- Hinge pin between a robot's forearm and its wrist. Datum: the middle of the joint.
- Forearm eye: 140 mm wide, with two taper roller bearings of 50 mm bore. The backs of their inner rings lie at ±61.25 mm. Lip seals at the eye's ends run on 65 mm.
- Wrist fork: ears start at ±73 mm and have 65 mm bores. The near ear's outer face is at +111 mm, with twelve M6 threads on a 116 mm circle.
- At the far end a cap, bored 50.1 mm and 13 mm deep, presses on the inner ring. It is drawn up by a central M16 screw, which clamps both inner rings against a spacer between them. The spacer has a 51 mm bore and is 82.5 mm long; its ground length sets the bearings' preload.
- Load: up to 25 kN across the pin in a hard stop, possibly all on one bearing. The joint swings through 134°.
- It must come out from the near side for service.
- 400 a year.

Strength hardly matters: 25 kN on the near bearing, 22 mm inside its ear on a span of about 140 mm, bends the 50 mm section with about 38 MPa. The fits decide the shape, so it is turned from 42CrMo4 and ground where the bearings sit and the seal runs.

From the far end, 50 mm runs up to a shoulder at +61.25 mm, against which the near inner ring is clamped. The next step is 64.96 mm. It serves as the seal's track and as the fit in the near ear, so one diameter does both jobs.

The 50 mm part goes 12 mm past the far ring. The cap is bored 13 mm deep, so it presses on the ring and never bottoms on the pin. An M16 thread, 24 mm deep, takes the clamping screw.

A flange 138 mm across and 9 mm thick keeps the pin in place and stops it turning. Its twelve holes are counterbored 5 mm for the screw heads. Every step grows toward the flange, so the pin draws out to the near side.

The model, in FreeCAD:

```python
"""Wrist pin."""

import math

import FreeCAD as App
import Part
from FreeCAD import Vector


def ring(circle, count, z=0):
    """Points on a bolt circle; the first lies half a pitch from the x axis."""
    first = 180 / count
    angles = [math.radians(first + 360 * k / count) for k in range(count)]
    return [Vector(circle / 2 * math.cos(a), circle / 2 * math.sin(a), z) for a in angles]


LEAD_IN = 1
SLIP = 0.04
PITCH = {16: 2}
CLEAR = {6: 6.6}

# 30210
BORE = 50
WIDTH = 21.75
LAND = 65  # the seals run on this diameter
CLIP = 3
HALF = 32  # half the width of the eye
SCREW = 16

PIN_FLANGE_D, PIN_FLANGE, PIN_CROWN_D, PIN_RING = 138, 9, 78, (116, 12)
TIP_HALF = 70
WRIST_FORK = 111
PIN_NOSE = 12

# From the middle of an eye to the back of an inner ring.
back = TIP_HALF - HALF + CLIP / 2 + WIDTH
start = -back - PIN_NOSE
top = WRIST_FORK + PIN_FLANGE
end = top + 2

bore_r = BORE / 2
land_r = (LAND - SLIP) / 2
flange_r = PIN_FLANGE_D / 2
crown_r = PIN_CROWN_D / 2

# The (radius, z) line of stepped diameters, with a lead-in on each corner that stands out
outside = [
    (bore_r - LEAD_IN, start),
    (bore_r, start + LEAD_IN),
    (bore_r, back),
    (land_r - LEAD_IN, back),
    (land_r, back + LEAD_IN),
    (land_r, WRIST_FORK),
    (flange_r - LEAD_IN, WRIST_FORK),
    (flange_r, WRIST_FORK + LEAD_IN),
    (flange_r, top - LEAD_IN),
    (flange_r - LEAD_IN, top),
    (crown_r, top),
    (crown_r, end - LEAD_IN),
    (crown_r - LEAD_IN, end),
]
profile = [(0, start)] + outside + [(0, end), (0, start)]
section = Part.Face(Part.makePolygon([Vector(r, 0, z) for r, z in profile]))
body = section.revolve(Vector(0, 0, 0), Vector(0, 0, 1), 360)

# tap
depth = 24
core = SCREW / 2 - PITCH[SCREW] / 2
below = Vector(0, 0, start - 1)
body = body.cut(Part.makeCylinder(SCREW / 2, depth + 1, below))
body = body.cut(Part.makeCylinder(core, depth + 3 * PITCH[SCREW] + 1, below))

# hole and recess
down = Vector(0, 0, -1)
for point in ring(*PIN_RING, top + 1):
    body = body.cut(Part.makeCylinder(CLEAR[6] / 2, PIN_FLANGE + 2, point, down))
    body = body.cut(Part.makeCylinder(11 / 2, 5 + 1, point, down))

result = body
Part.show(result)
```
